Design the conductor that brings 200 A from a busbar to two copper tracks in a power module. Datum: base centre, heights from the heat sink.

- Busbar: M6 screw at (29, 0), contact face at 35.5 mm, nut below. It may pull 100 N any way.
- Tracks: 31 x 25 mm, centred at (±18, 0), top at 4.2 mm. Soldered joints, 0.1 mm thick. Between the diodes, 12.5 mm is free about each track's centre, from y = 2.7 to 10.3.
- Another conductor, at up to 1,700 V difference, has its underside at 13.7 mm over x = ±24, y = -6.5 to 14.7, then turns down. Keep 1 mm away; closeness lowers inductance.
- After soldering, a plastic housing is lowered over the part. Epoxy then grips it at y = -10, from 17 to 32.5 mm up.

Silicone gel fills the space below 17 mm. 50,000 a year.

The part must pass the housing upright, then reach over its nut. I stamp it from 1.5 mm copper strip, nickel plate it, and fold the tab after the housing is on.

Tab and riser are 16 mm wide. A 2 mm hole lets epoxy key the riser; the 21 mm² left there carries 9.5 A/mm², acceptable over a short length cooled at both ends.

A cross bar 15.5 mm wide reaches both tracks. Its top is at 12.25 mm, 1.5 mm under the other conductor: close enough to cut inductance, with gel between. This level run also flexes with heat.

Two legs 11 mm wide end in feet 7 mm long, turned back between the diodes with 0.75 mm free each side.

The screw hole is 6.6 x 7.2 mm, longer along the tab because the fold's position scatters. A 100 N upward pull puts 167 MPa on the fold, so the strip must not be soft; this needs a test.

The model, in CadQuery:

```python
"""Collector terminal."""

from math import copysign
import cadquery as cq

BASE_T = 3
TOWER_Z = 34
SUBSTRATE_X = (-18, 18)
CERAMIC_T = 0.38
SOLDER_T, JOINT_T = 0.2, 0.1  # solder under a substrate, and under chips and feet
COPPER_T = 0.3
BACK_Z = BASE_T + SOLDER_T
CERAMIC_Z = BACK_Z + COPPER_T
TRACK_Z = CERAMIC_Z + CERAMIC_T
CHIP_Z = TRACK_Z + COPPER_T + JOINT_T


class MAIN_TAB:
    t = 1.5
    r = 1.5
    w = 16
    hole = 6.6
    riser = 10
    tip = 8.5
    z = TOWER_Z


HOLE_STRETCH = 0.6  # the holes are oblong, for the scatter of the fold
KEY_D = 2  # hole in a riser that keys it into its potting


class COLLECTOR:
    tab = MAIN_TAB
    x = 29
    y = 0
    run_z = 11.5
    bar_y = (-6.5, 9)
    legs_x = SUBSTRATE_X
    leg_y = 12.5
    leg_w = 11
    foot = -7


GEL_Z = 17  # level of the silicone gel, with air above for it to swell


def bent_strip(x, path, t, r, width):
    """Sheet of thickness t and inside radius r along a middle line in y, z."""
    points = [cq.Vector(x, y, z) for y, z in path]
    line = cq.Wire.makePolygon(points).fillet(r + t / 2)
    start = cq.Plane(origin=points[0], xDir=(1, 0, 0), normal=points[1] - points[0])
    return cq.Workplane(start).rect(width, t).sweep(line)


def terminal_path(s):
    """Corners of a terminal's middle line in y, z: tip, fold, knee, hip, heel, toe."""
    top, low, riser_y = s.tab.z + s.tab.t / 2, CHIP_Z + s.tab.t / 2, s.y - s.tab.riser
    toe_y = s.leg_y + copysign(s.tab.r + s.tab.t / 2, s.foot) + s.foot
    return [(s.y + s.tab.tip, top), (riser_y, top), (riser_y, s.run_z),
            (s.leg_y, s.run_z), (s.leg_y, low), (toe_y, low)]


def bar_ends(s):
    """The cross bar reaches from the riser to both legs."""
    return (min(s.x - s.tab.w / 2, s.legs_x[0] - s.leg_w / 2),
            max(s.x + s.tab.w / 2, s.legs_x[1] + s.leg_w / 2))


def key_z(tab):
    """Half way up the potting."""
    return (GEL_Z + tab.z - tab.r) / 2


s = COLLECTOR

tab, path, (left, right) = s.tab, terminal_path(s), bar_ends(s)
middle = (sum(s.bar_y) / 2, s.run_z)

# Tab and riser, legs, cross bar
strap = (
    cq.Workplane("XY", origin=((left + right) / 2, middle[0], s.run_z))
    .box(right - left, s.bar_y[1] - s.bar_y[0], tab.t)
    .union(bent_strip(s.x, [*path[:3], middle], tab.t, tab.r, tab.w))
)
for x in s.legs_x:
    strap = strap.union(bent_strip(x, [middle, *path[3:]], tab.t, tab.r, s.leg_w))

# Round inside corners, key hole, screw hole
corners = cq.selectors.BoxSelector(
    (left + tab.t, s.bar_y[0] - tab.t, s.run_z - tab.t),
    (right - tab.t, s.bar_y[1] + tab.t, s.run_z + tab.t),
)
strap = strap.edges("|Z").edges(corners).fillet(tab.t / 2)
key_hole = (
    cq.Workplane("XZ", origin=(s.x, s.y - tab.riser, key_z(tab)))
    .circle(KEY_D / 2)
    .extrude(tab.t, both=True)
)
screw_hole = (
    cq.Workplane("XY", origin=(s.x, s.y, tab.z))
    .slot2D(HOLE_STRETCH + tab.hole, tab.hole, 90)
    .extrude(tab.t)
)
strap = strap.cut(key_hole).cut(screw_hole)

result = strap
```
